Two of a mini quadcopter's four rotors turn clockwise seen from above, and this is their propeller: 400,000 a year. Measured up from the top of the motor can, the 0.8 mm shaft ends at 5 mm and the pod round the can at 1 mm; the next rotor's axis is 48 mm away, and a guard rail begins 26 mm from this one. It should lift about 7 gf in hover for no more than 0.3 mN m, and 12 gf at 34,500 rpm for 0.45 mN m, in the hands of beginners who fly into things.

PP bends in a knock where a stiffer plastic would chip, and injection moulding repeats the twisted blade at this volume.

The diameter is 37 mm, which leaves 11 mm to an equal disc on the next axis. The blade angle falls from 30° at the root to 11° at the tip, since the tip moves faster. The chord is widest, 5.7 mm, at 10 mm radius. The underside is hollowed for lift at this small size. The spine thins from 0.9 mm at the root to 0.75 mm, just over the thinnest PP that our moulds fill, and the last third of the chord thins to a 0.2 mm trailing edge. Thrust and torque are estimates to be tested.

The domed hub is 3.2 mm across. Its blind bore of 0.75 mm is a press fit on the shaft and 3.7 mm deep, so the shaft's end sets the height and leaves 0.3 mm above the pod. The grip may relax, so pull-off needs a test after storage.

The part in CadQuery (millimetres):

```python
"""Propeller A. z = 0 is the ground that the quadcopter stands on; the top of the motor can is at MOTOR_TOP, 23.1 mm up."""

import cadquery as cq

HEIGHT = 30
MOTOR_L = 15
MOTOR_Z = 8.1
SHAFT_D = 0.8
SHAFT_L = 5
MOTOR_TOP = MOTOR_Z + MOTOR_L
BLADE = [(0.6, 2.2, 30, 0.9, 0.05), (3, 3, 30, 0.85, 0.1), (6, 4.7, 25, 0.8, 0.2), (10, 5.7, 19, 0.75, 0.28), (14, 5.3, 14, 0.75, 0.25),
         (17, 3.7, 12, 0.75, 0.15), (18.5, 1.5, 11, 0.75, 0.03)]
BLADE_Z, BLADE_T = 27, 0.7  # the thinnest PP wall that the moulds fill
BLADE_TAPER, TRAILING_EDGE = 0.35, 0.2  # the share of the chord that thins to the trailing edge
HUB_D, HUB_Z = 3.2, 24.4
HUB_BORE = (0.75, MOTOR_TOP + SHAFT_L - HUB_Z)  # 0.05 tight; the shaft's end is its stop


def blade_plane(radius, angle, sense):
    """x runs along the chord; the higher edge leads."""
    return cq.Workplane("YZ", origin=(radius, 0, BLADE_Z)).transformed(rotate=(0, 0, sense * angle))


def blade_section(radius, chord, angle, thickness, camber, sense):
    """An undercambered aerofoil with a round nose, whose back falls away to a fine trailing edge."""
    nose, r = sense * chord / 2, BLADE_T / 2
    front, shoulder = nose - sense * r, -nose * (1 - 2 * BLADE_TAPER)
    back = [(x, camber * (1 - (x / nose) ** 2) + thickness - r) for x in (nose / 5, shoulder)]
    return (
        blade_plane(radius, angle, sense)
        .moveTo(-nose, -r)
        .threePointArc((0, camber - r), (front, -r))
        .threePointArc((nose, 0), (front, r))
        .spline([*back, (-nose, TRAILING_EDGE - r)], includeCurrent=True)
        .close()
        .val()
    )


sense = -1

r = HUB_D / 2
blade = cq.Workplane(obj=cq.Solid.makeLoft([blade_section(*row, sense) for row in BLADE]))
part = (
    cq.Workplane("XZ")
    .polyline([(0, HEIGHT), (0, HUB_Z), (r - 0.1, HUB_Z), (r, BLADE_Z - 1.3)])
    .lineTo(r, HEIGHT - r)
    .tangentArcPoint((0, HEIGHT), relative=False)
    .wire()
    .revolve(360, (0, 0), (0, 1))
    .union(blade)
    .union(blade.rotate((0, 0, 0), (0, 0, 1), 180))
    .faces("<Z")
    .workplane(origin=(0, 0, HUB_Z))
    .cskHole(HUB_BORE[0], SHAFT_D + 0.4, 60, HUB_BORE[1])  # press fit on a 0.8 mm shaft
)

result = part
```
